On top of a delivery robot, the touch screen stands in a pocket of the black head cover, and this visible part lines that pocket in the robot's accent colour. Measured from the foot of the pocket's rear wall, on the middle line, the floor is 212 mm wide and runs 189 mm forward to a rounded front edge; the walls are 36 mm high, lean out by 3°, and have 14 mm corners and a 6 mm rim rounding. The screen's steel stand sits on the lining, with M3 screws from below at x ±45, 29.4 and 123.4 forward, and its lead passes a 30 × 12 mm slot at 75. A speaker opening of 60 × 12 mm lies at 169 and must sound forward, yet be shielded from drips. Staff wipe it with disinfectant; 300 a year.

The lining must follow a pocket with curved corners and a rolled rim, and it needs a crisp sound outlet. Injection-moulded ABS gives both faces and the outlet in one shot; vacuum forming would blur the small details. It is painted.

The wall is 2 mm and lies on the cover everywhere but over the speaker, so the stand's screws clamp it flat and it needs no fixings of its own. It laps onto the pocket's rounded rim at the sides, over it at the rear, and rolls over the front edge, which hides the cover's edge. Its front corners have an 18 mm radius.

Over the speaker opening rises a hood, 84 × 23.5 mm at its foot and 10 mm high in front, with sides and rear 40° from the vertical. Its whole front is an open mouth, about 70 mm wide and 5.9 mm high, that faces forward. A slot in a sloping front would face up too, with 4.5 mm open to the sky: a drop that fell through would land on the level cover, 2 mm from the speaker opening, and could only run off through it.

The mouth leans back by only 3°. There the mould's two halves shut off against each other along the draw, and need no slide. Seen from above, this leaves a gap of 0.3 mm between the roof and the lip below it, too narrow for a drop to fall through. The roof falls by 10° to the rear and leads water away from the mouth, and the lip, 2 mm high, keeps out what runs along the lining. The hood shields the speaker from drips, but not from a spray aimed at the mouth, nor from liquid that a wet cloth leaves on the roof's front edge: the roof's underside falls to the rear too, and can lead it in.

CAD program (CadQuery, mm):

```python
"""Scoop. z is the height above the ground, and the front is -y. The foot of the pocket's rear wall lies at y = 40, z = 936."""

import math
import cadquery as cq


def cos(degrees):
    return math.cos(math.radians(degrees))


def tan(degrees):
    return math.tan(math.radians(degrees))


def both(*points):
    """Each point and its mirror image across the robot's middle."""
    return [(side * x, *rest) for x, *rest in points for side in SIDES]


SIDES = (-1, 1)
CLEAR = {2: 2.4, 3: 3.4, 4: 4.5, 5: 5.5, 6: 6.6}  # clearance holes, ISO 273 medium
WALL = 3  # formed and moulded covers
DRAFT = 3
RUN_OUT = 25  # how far a formed sheet runs on past its trim line
CAB_Z, HEAD_Z, TOP_Z = 250, 904, 972
FRONT_Y, FRONT_LEAN, BROW_R = -212, 5, 60
BACK_Y = 215
SEAM_X = 185
POCKET_X, POCKET_Y, POCKET_Z, POCKET_R, POCKET_EDGE_R = 106, 40, 936, 14, 6
SCOOP_WALL, SCOOP_X, SCOOP_Y, SCOOP_Z, SCOOP_R = 2, 110, 50, 933, 18
HOOD_X, HOOD_Y, HOOD_H, HOOD_SLOPE, HOOD_FALL = 42, (-140.5, -117), 10, 40, 10  # the roof falls to the rear, away from the mouth
LIP_Y, LIP_H = (-143.5, -134), 2  # keeps water on the lining out of the mouth
FLEX_HOLE, FLEX_Y = (30, 12), -35  # way for the display's cable
SCREEN_AT = (-53, 977)
SCREEN_TILT = 21
POD_BOSS_DEPTH = 13
STAND_T = 1.5
STAND_SPAN = (-25, 50)
STAND_FOOT = 19
STAND_SCREW_X = 45


def front_y(z):
    return FRONT_Y + (z - CAB_Z) * tan(FRONT_LEAN)


POD_FRAME = cq.Location((0, *SCREEN_AT), (1, 0, 0), SCREEN_TILT)


def at(location, x=0, y=0, z=0):
    """Where a point of a placed piece lies."""
    return (location * cq.Location((x, y, z))).toTuple()[0]


STAND_ENDS = [at(POD_FRAME, 0, v, -POD_BOSS_DEPTH - STAND_T / 2)[1:] for v in STAND_SPAN]
STAND_SCREWS = both(*[(STAND_SCREW_X, y + way * (STAND_FOOT - 7)) for (y, z), way in zip(STAND_ENDS, SIDES)])


def symmetric(half):
    """The whole outline from its right half."""
    return list(half) + [(-x, y) for x, y in half[::-1]]


def prism(plane, points):
    """A long bar with the given section, running both ways from the plane."""
    return cq.Workplane(plane).polyline(points).close().extrude(300, both=True)


def head_pocket(lining=0):
    """The hollow that the screen lies in, open to the front and the top."""
    floor, high = POCKET_Z + lining, TOP_Z + 20

    def lean(z):
        return (z - POCKET_Z) * tan(DRAFT) - lining / cos(DRAFT)

    across = symmetric([(POCKET_X + lean(z), z) for z in (floor, high)])
    side = [
        (-200, floor - 20),
        (POCKET_Y + lean(floor - 20), floor - 20),
        (POCKET_Y + lean(high + 20), high + 20),
        (-200, high + 20),
    ]
    return (
        prism("XZ", across)
        .intersect(prism("YZ", side))
        .edges()
        .filter(lambda e: e.Center().z < high - 10 and e.Center().y > -150)
        .fillet(POCKET_R - lining)
    )


def head_form(lining=0):
    """The head around the pocket, with its outside moved out by the lining."""
    low, top = HEAD_Z - RUN_OUT, TOP_Z + lining
    out = lining / cos(FRONT_LEAN)
    side = [(front_y(low) - out, low), (BACK_Y, low), (BACK_Y, top), (front_y(top) - out, top)]
    return (
        cq.Workplane("YZ")
        .polyline(side)
        .close()
        .extrude(SEAM_X, both=True)
        .edges("|X and >Z")
        .edges("<Y")
        .fillet(BROW_R + lining)
        .cut(head_pocket(lining))
        # the rim is one tangent loop, taken by its rear edge
        .edges(cq.selectors.NearestToPointSelector((0, POCKET_Y, top)))
        .fillet(POCKET_EDGE_R + lining)
    )


def hood(inset=0):
    """The raised brow over the speaker. It is drawn too long and cut off in front; its hollow ends in the same plane, and so opens the mouth."""
    floor = POCKET_Z + SCOOP_WALL
    low = floor - 1 - inset * 1.5
    grow = (floor - low) * tan(HOOD_SLOPE) - inset / cos(HOOD_SLOPE)

    def roof_z(y):
        return floor + HOOD_H - (y - HOOD_Y[0]) * tan(HOOD_FALL) - inset / cos(HOOD_FALL)

    def mouth_y(z):
        return HOOD_Y[0] + (z - floor) * tan(DRAFT)

    plan = symmetric([(HOOD_X + grow, HOOD_Y[0] - 20 - grow), (HOOD_X + grow, HOOD_Y[1] + grow)])
    under_roof = [(-200, floor - 40), (-50, floor - 40), (-50, roof_z(-50)), (-200, roof_z(-200))]
    behind_mouth = [(mouth_y(floor - 40), floor - 40), (-50, floor - 40), (-50, floor + 40), (mouth_y(floor + 40), floor + 40)]
    return (
        cq.Workplane("XY", origin=(0, 0, low))
        .polyline(plan)
        .close()
        .extrude(floor + HOOD_H + 5 - low, taper=HOOD_SLOPE)
        .intersect(prism("YZ", under_roof))
        .edges("not <Z")
        .fillet(4 - inset)
        .intersect(prism("YZ", behind_mouth))
    )


def scoop_form():
    lip = (
        cq.Workplane("XY", origin=(0, 0, POCKET_Z + SCOOP_WALL - 1))
        .polyline(symmetric([(HOOD_X, y) for y in LIP_Y]))
        .close()
        .extrude(1 + LIP_H, taper=HOOD_SLOPE)
    )
    return head_form(SCOOP_WALL).union(hood()).union(lip)


front = symmetric([(SCOOP_X, SCOOP_Z), (SCOOP_X + 60 * tan(1), SCOOP_Z + 60)])
plan = (
    cq.Workplane("XY")
    .polyline(symmetric([(SCOOP_X + 1, -200), (SCOOP_X + 1, SCOOP_Y)]))
    .close()
    .extrude(2 * TOP_Z)
    .edges("|Z and >Y")
    .fillet(SCOOP_R)
)
scoop = (
    prism("XZ", front)
    .edges("|Y and <Z")
    .fillet(SCOOP_R)
    .intersect(plan)
    .intersect(scoop_form())
    .cut(head_form())
    .cut(hood(SCOOP_WALL))
)

openings = cq.Workplane("XY", origin=(0, 0, POCKET_Z))
flex_hole = openings.center(0, FLEX_Y).slot2D(*FLEX_HOLE).extrude(2 * WALL, both=True)
screw_holes = openings.pushPoints(STAND_SCREWS).circle(CLEAR[3] / 2).extrude(2 * WALL, both=True)

result = scoop.cut(flex_hole).cut(screw_holes)
```
